A clear cover keeps hose water off the position display on top of a switch box and lets people read it. From the shaft's axis on the lid's flat top, it has to clear a fixed mask of 30.1 mm outside radius, centred 1 mm below that top, press on a 66 x 1.5 O-ring in a groove 1.2 mm deep at 33.75 mm radius, and use four M4 threads on an 80 mm circle. Tools and elbows will knock it, and the yearly need is 3,000.

The cover must be clear and survive knocks, so I mould it in polycarbonate, which is far tougher than acrylic.

It is part of a sphere with an outside radius of 32.5 mm and a 2.2 mm wall. That leaves 0.2 mm to the mask, and the top stands 31.5 mm above the lid. A flat flange, 73 mm across and 3.5 mm thick, covers the groove on both sides and squeezes the O-ring by 0.3 mm, a fifth of its cord.

Four round ears, 14 mm across, carry the screws. Each is 7 mm high with a sunk seat, so the M4 heads bear on 3 mm of plastic and lie below the rim. The 4.5 mm holes leave room for the plastic to grow with heat. Flange and ears have 1.5 to 2° of draft, and the mould parts along the flat underside.

The model, in build123d:

```python
"""Dome."""

from math import cos, radians, sin, tan
from build123d import *

CUT, KEEP = Mode.SUBTRACT, Mode.INTERSECT
DRAFT = 1.5
LID_TOP_R = 37.5
DOME_R = 32.5
DOME_SINK = -1
DOME_PCD = 80


def polar(r, angle):
    return r * cos(radians(angle)), r * sin(radians(angle))


def circle_of(d, n=4):
    """Holes on a circle, straddling the centre lines."""
    return [polar(d / 2, 360 * (k + 0.5) / n) for k in range(n)]


def outline(points, mode=Mode.ADD):
    """A polygon in the open sketch; a third number rounds that corner."""
    with BuildSketch() as shape:
        Polygon(*[p[:2] for p in points], align=None)
        for x, y, r in (p for p in points if len(p) == 3):
            fillet(shape.vertices().sort_by_distance((x, y, 0))[0], r)
    add(shape.sketch, mode=mode)


def turned(points, plane=Plane.XZ, mode=Mode.ADD, arc=360):
    """Revolves (radius, height) points about the plane's y axis."""
    with BuildSketch(plane) as section:
        outline(points)
    revolve(section.sketch, Axis(plane.origin, plane.y_dir), arc, mode=mode)


def turned_at(points, at, plane, mode):
    """The same turned feature at several places on a plane."""
    with BuildPart() as feature:
        turned(points)
    add([plane.location * Pos(*p) * feature.part for p in at], mode=mode)


def rod(d, start, end, at=((0, 0),), plane=Plane.XY, taper=0, mode=Mode.ADD):
    """Round bosses or holes along the plane's normal; they narrow from start to end."""
    tip = d / 2 - abs(end - start) * tan(radians(taper))
    turned_at([(0, start), (d / 2, start), (tip, end), (0, end)], at, plane, mode)


def cupola(r, floor, mode=Mode.ADD):
    """The part of a sphere about the dome's centre that lies above floor."""
    with BuildSketch(Plane.XZ) as section:
        with Locations((0, DOME_SINK)):
            Circle(r)
        outline([(0, floor), (2 * r, floor), (2 * r, 2 * r), (0, 2 * r)], KEEP)
    revolve(section.sketch, Axis.Z, mode=mode)


with BuildPart() as dome:
    cupola(DOME_R, 0)
    rod(2 * LID_TOP_R - 2, 0, 3.5, taper=DRAFT)
    rod(14, 0, 7, circle_of(DOME_PCD), taper=2)
    rod(9.5, 7, 3, circle_of(DOME_PCD), taper=2, mode=CUT)
    rod(4.5, 0, 3, circle_of(DOME_PCD), mode=CUT)
    cupola(DOME_R - 2.2, 0, CUT)

result = dome.part
```
